Two folding blades, each 360 g and 849 mm long from its pivot, must form a 1,778 mm propeller on a drone's motor, and this part is the plate that carries them on the motor's face. With the shaft's axis as datum, the face has four M6 threads at 11 mm one way and 14.5 mm the other, and a shaft head 24 mm across stands 3 mm proud. The blade roots are 14 mm thick and 40 mm round about the pivot, and run on outward 40 mm wide with straight flanks; with friction washers and a disc spring each needs a 17 mm gap under a separate top plate, and turns 91 degrees either way on a 14 mm sleeve held by an M8 button-head bolt from below. At 1,900 rpm each blade pulls outward with about 5.4 kN, in rain and dust; the yearly need is 4,000.

The blade length puts the pivots 889 - 849 = 40 mm from the shaft. Their pull should reach both plates equally, so each sleeve sits 1.5 mm deep in this plate and in the top one. With 0.3 mm allowed for a chamfer on the sleeve, half of 5.4 kN on 14 x 1.2 mm is 161 MPa of bearing pressure, well within 7075-T6.

I mill plate and spacer block in one piece. The 10 mm plate rises in the middle to a block 17 mm higher, which sets the gap and lets four long M6 screws clamp the whole stack to the motor. The block ends 19.6 mm from the axis, 0.4 mm clear of the round blade roots, so they can fold. That gap holds up to 90 degrees; at 91 the roots' straight flanks come within 0.01 mm of the block's corners, which are thus the blades' stops.

From below, wells 4.6 mm deep sink the M8 bolt heads clear of the motor, and leave 3.9 mm of metal under each sleeve. A 24.1 mm recess drops over the shaft's head and centres the hub.

The model, in build123d:

```python
"""Blade hub."""

from build123d import *

CLEAR = {3: 3.4, 4: 4.5, 5: 5.5, 6: 6.6, 8: 9, 10: 11}
CUT = Mode.SUBTRACT
BASE = (Align.CENTER, Align.CENTER, Align.MIN)
Z = Vector(0, 0, 1)
BOTH = (1, -1)
LEAD_IN = 0.7


def corners(a, b):
    return [(i * a, j * b) for i in BOTH for j in BOTH]


def mirrored(half):
    """A closed outline from its right half."""
    return [*(p for p in half if p[0]), *((-u, *rest) for u, *rest in reversed(half) if u)]


SHAFT_HEAD = (24, 3)
BLADE_PIVOT = 40
BLADE_PIN = 14
BLADE_ROOT = (40, 14)
SPACER = 1
HUB_PLATE = 10
CLAMP_WIDTH = 44
HUB_POST = 19.6
CLAMP_SCREWS = corners(11, 14.5)
BLADE_SPRING = (14.2, 28, 1)  # its 800 N set the blade's friction, whatever the bolt's torque
BLADE_GAP = BLADE_ROOT[1] + 2 * SPACER + BLADE_SPRING[2]
SLEEVE_SEAT, SLEEVE_BORE, BOLT_WELL = 1.5, 8.2, (15, 4.6)  # the sleeve's pilot in hub and clamp; the room for the bolt's head


def discs(spots, d, mode=Mode.ADD):
    with Locations(*spots):
        Circle(d / 2, mode=mode)


def outline(points, r=0, mode=Mode.ADD):
    """A polygon whose corners have the radius r, or the one that a point gives as its third number."""
    if sum(a[0] * b[1] - a[1] * b[0] for a, b in zip(points, [*points[1:], points[0]])) < 0:
        points = points[::-1]
    face = Face(Wire.make_polygon([p[:2] for p in points]))
    for p in points:
        if radius := p[2] if len(p) > 2 else r:
            face = face.fillet_2d(radius, [face.vertices().sort_by_distance((*p[:2], 0))[0]])
    add(face, mode=mode)


def block(x0, x1, y0, y1, z0, z1, mode=Mode.ADD):
    with Locations(((x0 + x1) / 2, (y0 + y1) / 2, (z0 + z1) / 2)):
        Box(abs(x1 - x0), abs(y1 - y0), abs(z1 - z0), mode=mode)


def bosses(spots, way, d, length, mode=Mode.ADD):
    with Locations(*(Plane(tuple(p), z_dir=way) for p in spots)):
        Cylinder(d / 2, length, align=BASE, mode=mode)


def cones(spots, way, d0, d1, length, mode=Mode.ADD):
    with Locations(*(Plane(tuple(p), z_dir=way) for p in spots)):
        Cone(d0 / 2, d1 / 2, length, align=BASE, mode=mode)


def drill(spots, way, d, depth):
    bosses(spots, way, d, depth, CUT)


def seat(spots, way, d, depth):
    """A bore with a lead-in chamfer."""
    drill(spots, way, d, depth)
    cones(spots, way, d + 2 * LEAD_IN, d - 1, LEAD_IN + 0.5, CUT)


def clamp_outline():
    with BuildSketch() as face:
        outline(mirrored([(HUB_POST, -CLAMP_WIDTH / 2), (BLADE_PIVOT + 18, -14, 13), (BLADE_PIVOT + 18, 14, 13), (HUB_POST, CLAMP_WIDTH / 2)]))
        discs(CLAMP_SCREWS, CLEAR[6], CUT)
        discs([(k * BLADE_PIVOT, 0) for k in BOTH], SLEEVE_BORE, CUT)
    return face.sketch


with BuildPart() as part:
    extrude(clamp_outline(), amount=HUB_PLATE + BLADE_GAP)
    for k in BOTH:
        block(k * HUB_POST, k * 2 * BLADE_PIVOT, -CLAMP_WIDTH, CLAMP_WIDTH, HUB_PLATE, HUB_PLATE + BLADE_GAP, CUT)
    drill([(k * BLADE_PIVOT, 0, 0) for k in BOTH], Z, *BOLT_WELL)
    drill([(k * BLADE_PIVOT, 0, HUB_PLATE) for k in BOTH], -Z, BLADE_PIN, SLEEVE_SEAT)
    seat([(0, 0, 0)], Z, SHAFT_HEAD[0] + 0.1, SHAFT_HEAD[1] + 0.5)

result = part.part
```
